We need a lid for a rack-mounted patch panel that an installer can remove by hand. It closes the top, sides and rear, and joins the panel's earth.

Take x from the middle, y from the panel's front, z from its lower edge. The front plate's back is at y = 1.5. Its top flange is 420 wide, ends at y = 14 and spans z = 42.15 to 43.65; its underside is bare metal. The tray's walls are 432 apart, with guide bumps to 435, and reach z = 42.65. Its shelf, 433.4 wide, lies at z = 16 and has M3 threads at x = ±67.6, y = 89, for thumb screws.

Cables up to 7 mm leave over the shelf at 15.88 pitch, eight each about x = 0 and ±135.2, and an earth lead at x = 204. Their ties start at y = 99 and leave 12 free at the thumb screws. Stay within 450 wide and z = 43.65. Light weight matters. Yearly need: 50,000.

Removal by hand suggests a lid that hooks in at the front and is screwed only at the rear. The front lip steps down and reaches 8 mm under the flange, so drawing the cover back 8 mm frees it. Two pips, 0.6 mm high, press on the flange's bare underside and carry the earth. On a level lip they only reach z = 42.15, level with the underside, so they don't press, and a small error in the bends parts them. The lip is therefore bent 3° further up than it sits, which lifts the free pips by 0.23 mm. The wide top gives by as much when the lip slides under the flange, and keeps them pressed.

The material is 1.0 mm galvanised steel, a third lighter than 1.5 mm. It is stamped in a progressive die and powder coated, with the pips and feet masked.

The sides are 437 mm apart outside, which just passes the tray's guide bumps. Their front edges stop against the plate's back. The rear wall stands on the shelf and has 25 arched entries, 9 mm wide and 8 mm high, for the cables and the earth lead.

Two feet reach back to y = 94 under the thumb screws. They are 11 mm wide, so they pass through the 12 mm gap between the ties. Their 4.2 mm holes leave the M3 screws some play.

The part in CadQuery (millimetres):

```python
"""Cover."""

from math import cos, radians, sin, tan
import cadquery as cq

T = 1.5  # thickness of the front plate and tray; the cover's own is COVER_T
RELIEF = T / 2  # how far a relief reaches past a bend
PANEL_H = 43.65
PANEL_R = 2
FLANGE_W = 420
PORT_PITCH, GROUP_PITCH = 15.88, 135.2
GROUPS = [-GROUP_PITCH, 0, GROUP_PITCH]
JACKS = [i * 2 * PORT_PITCH for i in (-1.5, -0.5, 0.5, 1.5)]
PORTS = [-PORT_PITCH / 2, PORT_PITCH / 2]
JACK_XS = [g + j for g in GROUPS for j in JACKS]
PORT_XS = [j + p for j in JACK_XS for p in PORTS]
SHELF_Z = 16
EARTH_X = 204
COVER_W, COVER_D, WING_GAP = 437, 80, 0.8
COVER_T, COVER_R, SKIRT_Z, REAR_GAP = 1, 1, 3, 0.5
COVER_BEND = COVER_R + COVER_T
COVER_CORNER = COVER_BEND + RELIEF
PIP_D, PIP_H, PIP_Y = 1.5, 0.6, 9.4  # two bare pips on the lip, in line with the feet, press on the flange's bare underside
LIP_Y, JOGGLE_Y, JOGGLE, JOGGLE_ANGLE = 6, 14.3, T + PIP_H, 40  # lip under the flange, as it sits
LIP_FREE = 3  # degrees that the lip is bent further up than it sits, so that the pips press
JOGGLE_RUN = JOGGLE / tan(radians(JOGGLE_ANGLE))
LIP_W, LIP_ROOT = FLANGE_W + 2 * WING_GAP - 2 * COVER_T, 18
NOTCH_W, NOTCH_H = 9, 8  # cable entries
FOOT_XS, FOOT_Y, FOOT_END, FOOT_HOLE = (-GROUP_PITCH / 2, GROUP_PITCH / 2), 89, 94, 4.2
FOOT_W = 11  # passes between the cable ties

t, r = COVER_T, COVER_R
below = PANEL_H - COVER_CORNER

# Top and skirts, notched round the front plate's flange
inside = (
    cq.Workplane("XY", origin=(0, 0, 0))
    .box(COVER_W - 2 * t, COVER_D + T, PANEL_H - t, centered=(True, False, False))
    .edges("|Y and >Z")
    .fillet(r)
)
cover = (
    cq.Workplane("XY", origin=(0, T, SKIRT_Z))
    .box(COVER_W, COVER_D - T, PANEL_H - SKIRT_Z, centered=(True, False, False))
    .edges("|Y and >Z")
    .fillet(COVER_BEND)
    .cut(inside)
    .edges("|X and <Z")
    .fillet(PANEL_R)
)
front_notch = cq.Workplane("XY", origin=(0, 0, below)).box(
    LIP_W + 2 * t, LIP_ROOT, COVER_CORNER, centered=(True, False, False)
)
rear_notch = cq.Workplane("XY", origin=(0, COVER_D - COVER_CORNER, below)).box(
    COVER_W, COVER_CORNER, COVER_CORNER, centered=(True, False, False)
)
cover = cover.cut(front_notch).cut(rear_notch)

# Lip in its free shape, with the centres of its two bends at (y1, z1) and (y2, z2)
s, c = sin(radians(JOGGLE_ANGLE)), cos(radians(JOGGLE_ANGLE))
setback = (r + t / 2) * tan(radians(JOGGLE_ANGLE / 2))
y1, z1 = JOGGLE_Y - setback, PANEL_H - JOGGLE + r
y2, z2 = JOGGLE_Y + JOGGLE_RUN + setback, PANEL_H - COVER_BEND
free_s, free_c = sin(radians(LIP_FREE)), cos(radians(LIP_FREE))
lip_l = y1 - LIP_Y  # flat part of the lip
lip = (
    cq.Workplane("YZ")
    .moveTo(y1 - r * free_s - lip_l * free_c, z1 - r * free_c + lip_l * free_s)
    .lineTo(y1 - r * free_s, z1 - r * free_c)
    .tangentArcPoint((y1 + r * s, z1 - r * c), relative=False)
    .lineTo(y2 - COVER_BEND * s, z2 + COVER_BEND * c)
    .tangentArcPoint((y2, PANEL_H), relative=False)
    .lineTo(LIP_ROOT, PANEL_H)
    .lineTo(LIP_ROOT, PANEL_H - t)
    .lineTo(y2, PANEL_H - t)
    .tangentArcPoint((y2 - r * s, z2 + r * c), relative=False)
    .lineTo(y1 + COVER_BEND * s, z1 - COVER_BEND * c)
    .tangentArcPoint((y1 - COVER_BEND * free_s, z1 - COVER_BEND * free_c), relative=False)
    .lineTo(y1 - COVER_BEND * free_s - lip_l * free_c, z1 - COVER_BEND * free_c + lip_l * free_s)
    .close()
    .extrude(LIP_W / 2, both=True)
)
cover = cover.union(lip)
hinge = (0, y1, z1), (1, y1, z1)  # the pips tilt with the lip
for x in FOOT_XS:
    pip = cq.Solid.makeCone(
        PIP_D / 2 + PIP_H, PIP_D / 2, PIP_H, pnt=cq.Vector(x, PIP_Y, PANEL_H - JOGGLE)
    )
    hollow = cq.Workplane(obj=pip).translate((0, 0, -t))
    cover = cover.union(cq.Workplane(obj=pip).rotate(*hinge, -LIP_FREE)).cut(hollow.rotate(*hinge, -LIP_FREE))

# Rear wall, which stands on the shelf, with entries for the cables and the earth lead, and two feet
rear_bend = (
    cq.Workplane("YZ")
    .moveTo(COVER_D - COVER_CORNER, PANEL_H)
    .lineTo(COVER_D - COVER_BEND, PANEL_H)
    .tangentArcPoint((COVER_D, PANEL_H - COVER_BEND), relative=False)
    .lineTo(COVER_D, below)
    .lineTo(COVER_D - t, below)
    .lineTo(COVER_D - t, PANEL_H - COVER_BEND)
    .tangentArcPoint((COVER_D - COVER_BEND, PANEL_H - t), relative=False)
    .lineTo(COVER_D - COVER_CORNER, PANEL_H - t)
    .close()
    .extrude(COVER_W / 2 - COVER_CORNER, both=True)
)
half = COVER_W / 2 - t - REAR_GAP
entries = (
    cq.Workplane("XZ", origin=(0, COVER_D, SHELF_Z))
    .pushPoints([(x, 0) for x in PORT_XS + [EARTH_X]])
    .slot2D(2 * NOTCH_H, NOTCH_W, 90)
    .extrude(t)
)
foot_gaps = (
    cq.Workplane("XZ", origin=(0, COVER_D, SHELF_Z))
    .pushPoints([(x, 0) for x in FOOT_XS])
    .rect(FOOT_W + NOTCH_W, 2 * COVER_CORNER)
    .extrude(t)
)
wall = (
    cq.Workplane("XY", origin=(0, COVER_D - t, SHELF_Z))
    .box(2 * half, t, below - SHELF_Z, centered=(True, False, False))
    .cut(entries)
    .cut(foot_gaps)
)
cover = cover.union(rear_bend).union(wall)

foot = (
    cq.Workplane("YZ")
    .moveTo(COVER_D - t, SHELF_Z + COVER_CORNER)
    .lineTo(COVER_D - t, SHELF_Z + COVER_BEND)
    .tangentArcPoint((COVER_D + r, SHELF_Z), relative=False)
    .lineTo(FOOT_END, SHELF_Z)
    .lineTo(FOOT_END, SHELF_Z + t)
    .lineTo(COVER_D + r, SHELF_Z + t)
    .tangentArcPoint((COVER_D, SHELF_Z + COVER_BEND), relative=False)
    .lineTo(COVER_D, SHELF_Z + COVER_CORNER)
    .close()
    .extrude(FOOT_W / 2, both=True)
    .edges("|Z and >Y")
    .fillet(PANEL_R)
    .cut(cq.Workplane("XY", origin=(0, FOOT_Y, SHELF_Z)).circle(FOOT_HOLE / 2).extrude(t))
)
for x in FOOT_XS:
    cover = cover.union(foot.translate((x, 0, 0)))

result = cover
```
